Inside a delivery robot's skirt, this deck carries the electronics, about half a kilogram, on four M8 pillars at (±140, ±70) mm from the centre, y rearward. It holds a controller board 170 x 76 by M3 at (±80, 90), (±80, 122), (-10, 94) and (-10, 118); a motor driver board 72 x 120 by M3 at (81, ±55), (143, ±55), (81, 14) and (143, -14), both 6 mm above it; and potted units by M4 at (±44, -108), (-112, ±42), (-120, -108) and (-70, -108). It is lowered over a column whose top is a disc 120 mm across, past which all leads to the lower body later run; the skirt leaves a radius of about 235 mm, the air is sometimes damp, and 200 are needed a year.

The load is small and spread over four pillars, so 2 mm S235 is enough. It is laser cut flat and zinc plated against damp.

The outline, 320 x 296 mm with 70 mm corners, holds both boards and the three units round the column, well inside the skirt.

The middle opening has to pass the 120 mm disc, and its edge must not cut the leads. I make it 126 mm and line it with rubber edge trim, which leaves 121 mm: half a millimetre a side as the deck goes down, and a wide passage for leads round the slimmer column afterwards.

Nobody can reach a nut under the deck once it is in, so every thread for the boards and units is fixed to the sheet. Twelve holes of 4.2 mm take clinched M3 standoffs for the boards, and six of 5.4 mm take clinched M4 nuts for the units. These holes are drilled. The pillar screws have 9 mm holes.

The part in build123d (millimetres):

```python
"""Upper deck."""

from build123d import *

def up(x, y, z):
    return Location((x, y, z))


def lying(at, z):
    """at: x, y and so many degrees about z."""
    return Location((*at[:2], z), (0, 0, at[2]))


def laid(at, spots):
    """Where the spots of a part fall that lies there."""
    return [tuple((lying(at, 0) * up(x, y, 0)).position)[:2] for x, y in spots]


def four(x, y, y0=0):
    return [(i * x, y0 + j * y) for i in (-1, 1) for j in (-1, 1)]


def two(x, y=0):
    return [(-x, y), (x, y)]


CLEAR = {3: 3.4, 4: 4.5, 5: 5.5, 6: 6.6, 8: 9}
STANDOFF_HOLE = 4.2
CLINCH = {3: (4.2, 6.3, 1.5), 4: (5.4, 7.9, 2), 6: (8.7, 11, 4)}  # self-clinching nuts: hole, body, height
SHEET = 2
UPPER_PILLARS = four(140, 70)
UPPER_DECK = (320, 296)
UPPER_OPENING = 126
CONVERTER, CONVERTER_AT, AMPLIFIER, AMPLIFIER_AT = (74, 60, 30), (0, -108, 0), (70, 45, 22), (-112, 0, -90)
TILT_SENSOR, TILT_AT = (36, 36, 15), (-95, -108, 0)
CONTROLLER_AT = (0, 106, 0)
CONTROLLER_HOLES = [*four(80, 16), (-10, -12), (-10, 12)]
DRIVER_AT = (112, 0, 90)
DRIVER_HOLES = [*four(55, 31), (14, 31), (-14, -31)]


def pierce(spots, d):
    """Round holes in the sketch that is being drawn."""
    with Locations(*spots):
        Circle(d / 2, mode=Mode.SUBTRACT)


def module_ears(size):
    return two(size[0] / 2 + 7)


MODULE_SCREWS = laid(CONVERTER_AT, module_ears(CONVERTER)) + laid(AMPLIFIER_AT, module_ears(AMPLIFIER)) + laid(TILT_AT, module_ears(TILT_SENSOR))
BOARD_SCREWS = laid(CONTROLLER_AT, CONTROLLER_HOLES) + laid(DRIVER_AT, DRIVER_HOLES)

with BuildPart() as deck:
    with BuildSketch():
        RectangleRounded(*UPPER_DECK, 70)
        pierce([(0, 0)], UPPER_OPENING)
        pierce(UPPER_PILLARS, CLEAR[8])
        pierce(BOARD_SCREWS, STANDOFF_HOLE)
        pierce(MODULE_SCREWS, CLINCH[4][0])
    extrude(amount=SHEET)

result = deck.part
```
